A motor's coil blade has to hang from a floating table, and this piece joins them. x is from the table's middle, y from the guide's, z from the granite.

The blade is 82 × 27.5 × 4 mm, centred at x 2, y −2.25, z 35. It works between magnets whose track begins at y −9.5, so it can be held only at its −y edge. Its leads leave the top face upward at x −35.5, y −13.7, through a nylon bush 4.45 mm across.

The table's seat is at z 45, with a locating wall at y −17.5. M2.5 screws come down through it at x −28, −8, 12, 32, y −15. The piece travels in a pocket with its wall at y −18 and floor at z 26.

Peak thrust is 33 N along x. About 13 W of coil heat, an estimate, must get out through this joint. Annual quantity: 300.

Heat, more than force, sets the joint. The blade is bonded into a slot 5.5 mm deep along its whole 82 mm, which gives 2 × 5.5 × 82 = 902 mm² of contact. The slot is 4.1 mm high, so the glue is only 0.05 mm thick on each side and adds a few kelvin at 13 W. The 33 N thrust shears it at 0.04 MPa.

Aluminium 6061-T6 conducts the heat up to the table and is not drawn to the magnets. The bar is milled and anodised.

It is 7 mm wide, from y −17.5 to −10.5. That puts its back against the table's wall and leaves 0.5 mm to the pocket and 1 mm to the track. It is 15 mm tall and ends 4 mm above the pocket's floor. Four M2.5 threads, 6 mm deep, stop above the slot. A 4.5 mm hole takes the bush and leads.

The part in OpenSCAD (millimetres):

```openscad
// Coil bracket.

$fn = 96;
eps = 0.01;

SCREW_D = 2.5;
PITCH = 0.45;
THREAD_DEPTH = 6;
RUN_OUT = 2;  // pitches drilled beyond a blind thread

OPEN = 8;  // how far the outline of an open cut runs past its piece
GUIDE_TOP = 44;
POCKET_Z = 26;
BLOCK_TOP = GUIDE_TOP + 1;
TRACK_H = 18;
MOTOR_Z = POCKET_Z + TRACK_H / 2;
// middle of the coil unit, a flat blade between the magnets
COIL_X = 2;
COIL_Y = -2.25;
BLADE_L = 82;
BLADE_W = 27.5;
BLADE_T = 4;
BOND = 0.05;
BRACKET_YS = [-17.5, -10.5];  // its back lies against the wall of the table's relief
BRACKET_Z = MOTOR_Z - 5;
BRACKET_TOP = BLOCK_TOP;
COIL_SCREWS = [for (x = row(4, 20, COIL_X)) [x, -15]];
LEAD_X = -35.5;
LEAD_Y = -13.7;
LEAD_D = 4.5;
BRACKET_SLOT_Y = COIL_Y - BLADE_W / 2;

function row(count, pitch, middle = 0) =
    [for (i = [0 : count - 1]) middle + pitch * (i - (count - 1) / 2)];

// Drills down from the top of the bracket.
module drill(places, d, depth) {
    for (p = places)
        translate([p[0], p[1], BRACKET_TOP - depth])
            cylinder(d = d, h = depth + eps);
}

module tap(places, d, pitch, depth) {
    drill(places, d, depth);
    drill(places, d - pitch, depth + RUN_OUT * pitch);
}

module bracket() {
    slot_l = BLADE_L + 2 * OPEN;
    slot_t = BLADE_T + 2 * BOND;

    difference() {
        translate([COIL_X - BLADE_L / 2, BRACKET_YS[0], BRACKET_Z])
            cube([BLADE_L, BRACKET_YS[1] - BRACKET_YS[0], BRACKET_TOP - BRACKET_Z]);

        // slot for the blade
        translate([COIL_X - slot_l / 2, BRACKET_SLOT_Y, MOTOR_Z - slot_t / 2])
            cube([slot_l, BRACKET_YS[1] - BRACKET_SLOT_Y + eps, slot_t]);

        tap(COIL_SCREWS, SCREW_D, PITCH, THREAD_DEPTH);
        drill([[LEAD_X, LEAD_Y]], LEAD_D, BRACKET_TOP - MOTOR_Z);
    }
}

bracket();
```
